The suction fan of a robot vacuum cleaner needs a bladed wheel. A separate ring closes the blades on the inlet side. Heights are from the motor's mounting face.

- Pressure: at least 1,000 Pa with the inlet closed, at 15,000 rpm
- Rotation: anticlockwise, seen from the inlet
- Shaft: 2 mm, knurled where the wheel sits, ends at 10 mm
- Torque: 5 mN m running, 12 mN m peak
- Closing ring: PC-ABS, flat underside at 11.6 mm, 28 mm inlet; a lip with an inside diameter of 56 mm hangs 0.7 mm lower and centres on the blades; the joint must be permanent
- Housing: floor at 3 mm; nearest side wall 29.7 mm from the shaft
- Air: filtered, room temperature
- Low noise; balance matters
- Quantity: 100,000 a year

At 56 mm diameter the tip speed is 44 m/s. Half of density x speed squared, 0.5 x 1.2 x 44², gives about 1,160 Pa, to be confirmed by test.

Density x speed squared for the plastic is 1,150 x 44² = 2.2 MPa, so unfilled PC-ABS is strong enough. It also welds well to a ring of the same material. Each blade is moulded with a small ridge on top that melts in the ultrasonic weld.

Eleven blades curve backward, at about 20 degrees to the rim at both ends. They are about 1.3 mm thick at the foot and 6.4 mm high, and stand on a 1.4 mm disc that clears the housing floor by 0.8 mm. They have 1 degree of draft and no undercut, so the mould simply opens along the shaft.

The 1.96 mm bore presses onto the knurled shaft over 4.5 mm. Above that it widens. The gate is beside the hub, where it disturbs the balance least.

The blade tips centre the ring, but their draft takes about 0.15 mm off them at the height of the lip. Tips that start 27.9 mm from the shaft at the foot would reach only 27.75 mm there, which leaves 0.25 mm of play all round. A ring of about 3 g that far off centre pulls with nearly 2 N at 15,000 rpm. So the tips start at 28.1 mm and reach 27.95 mm at the lip. That leaves 0.05 mm of play, and a pull of about 0.4 N at most. The disc carries the tips out to a radius of 28.2 mm, 1.5 mm from the housing's wall. Each wheel is balanced after welding, to take out the rest.

The model, in build123d:

```python
"""Impeller, as it is after welding. The motor's mounting face is at z = 35, and the inlet is at the top."""

import math
from build123d import *

DRAFT = 1
LEAD_IN = 0.3
SHAFT_D = 2
IMPELLER_D = 56
EYE_D = 28
BLADES = 11
BLADE_Z = (40.2, 46.6)
RIDGE, RIDGE_BED = (0.6, 0.35), (0.75, 0.23)  # width and height of the ridge that melts in an ultrasonic weld, and of its bed
ADD = Mode.ADD
CUT = Mode.SUBTRACT


def polar(r, angle, about=(0, 0)):
    return (about[0] + r * math.cos(math.radians(angle)), about[1] + r * math.sin(math.radians(angle)))


def figure(*path):
    """A closed outline. A step is a corner, or a pair of points: the middle and the end of an arc."""
    with BuildSketch() as sketch:
        with BuildLine():
            at = path[0]
            for step in (*path[1:], path[0]):
                if isinstance(step[0], tuple):
                    ThreePointArc(at, *step)
                    at = step[1]
                elif math.dist(at, step) > 1e-6:
                    Line(at, step)
                    at = step
        make_face()
    return sketch.sketch


def rect(x0, x1, y0, y1, r=0):
    with BuildSketch() as sketch:
        with Locations(((x0 + x1) / 2, (y0 + y1) / 2)):
            if r:
                RectangleRounded(abs(x1 - x0), abs(y1 - y0), r)
            else:
                Rectangle(abs(x1 - x0), abs(y1 - y0))
    return sketch.sketch


def slab(outlines, z0, z1, draft=0, mode=ADD, on=Plane.XY):
    """Extrudes outlines that lie at z0 to z1; they narrow by the draft on the way."""
    solids = []
    for outline in outlines if isinstance(outlines, list) else [outlines]:
        solid = extrude(outline, abs(z1 - z0), dir=(0, 0, 1), taper=draft, mode=Mode.PRIVATE)
        solids += (on.location * Pos(0, 0, z0) * (solid if (solid.center().Z > 0) == (z1 > z0) else solid.mirror(Plane.XY))).solids()
    add(solids, mode=mode)


def turned(*path, at=((0, 0),), mode=ADD, on=Plane.XY, arc=360, start=0):
    """Revolves a section (r, z) about z, at each of the points."""
    solid = revolve(Plane.XZ * figure(*path), Axis.Z, arc, mode=Mode.PRIVATE).solid()
    add([on.location * Pos(*p) * Rot(0, 0, start) * solid for p in at], mode=mode)


def posts(points, d, z0, z1, draft=0, mode=ADD, on=Plane.XY, tip=0):
    """Round posts or pockets of diameter d at z0, narrowing toward z1, where they may have a chamfer."""
    r, way = d / 2 - abs(z1 - z0) * math.tan(math.radians(draft)), math.copysign(1, z1 - z0)
    turned((0, z0), (d / 2, z0), (r, z1 - way * tip), (r - tip, z1), (0, z1), at=points, mode=mode, on=on)


def bores(points, d, z0, z1, on=Plane.XY, lead=LEAD_IN, draft=0):
    """Holes from z0 to z1, with a lead-in at z0; with draft, d holds half way."""
    way, taper = math.copysign(lead, z1 - z0), abs(z1 - z0) / 2 * math.tan(math.radians(draft))
    turned((0, z0), (d / 2 + taper + lead, z0), (d / 2 + taper, z0 + way), (d / 2 - taper, z1), (0, z1), at=points, mode=CUT, on=on)


def ridges(paths, z, way=1):
    """Energy directors along lines on the face at z, pointing up or down. Each stands in a shallow bed, which its melt fills."""
    (w, h), (bed_w, bed) = RIDGE, RIDGE_BED
    sections = ((rect(-bed_w / 2, bed_w / 2, -way * bed, 0), CUT), (figure((-w / 2, -way * bed), (w / 2, -way * bed), (0, way * h)), ADD))
    for section, mode in sections:
        across = [Plane(path @ 0, x_dir=(path % 0).cross(Vector(0, 0, 1)), z_dir=-(path % 0)) for path in paths]
        add([Pos(0, 0, z) * sweep(plane * section, path, transition=Transition.RIGHT, mode=Mode.PRIVATE) for plane, path in zip(across, paths)], mode=mode)


CENTRE = [(0, 0)]
welded = True  # False gives the wheel as moulded, with the ridges on its blades

low, high = BLADE_Z
r = IMPELLER_D / 2 + 0.2  # the draft takes 0.15 mm off the blade tips, which centre the ring
# Backward-curved blades: about 20 degrees at both the inlet and the outlet
spine = ((EYE_D / 2 - 0.5, 0), (r - 7.4, -52), (r - 0.8, -88))
inner, middle, outer = ([polar(reach + side * 0.7, angle) for reach, angle in spine] for side in (-1, 0, 1))
blade = figure(inner[0], (inner[1], inner[2]), outer[2], (outer[1], outer[0]))
turns = [Rot(0, 0, 360 * k / BLADES) for k in range(BLADES)]
with BuildPart() as impeller:
    turned((0, low - 1.4), (r, low - 1.4), (r, low), (3.4, low), (2.6, high - 1.5), (0, high - 1.5))
    slab([turn * blade for turn in turns], low, high, DRAFT)
    bores(CENTRE, SHAFT_D - 0.04, low - 1.4, high - 1.5)
    posts(CENTRE, SHAFT_D + 0.3, high - 1.5, high - 3, 3, CUT)
    if not welded:
        ridges([turn * Edge.make_three_point_arc(*middle).trim(0.18, 0.94) for turn in turns], high)

result = impeller.part
```
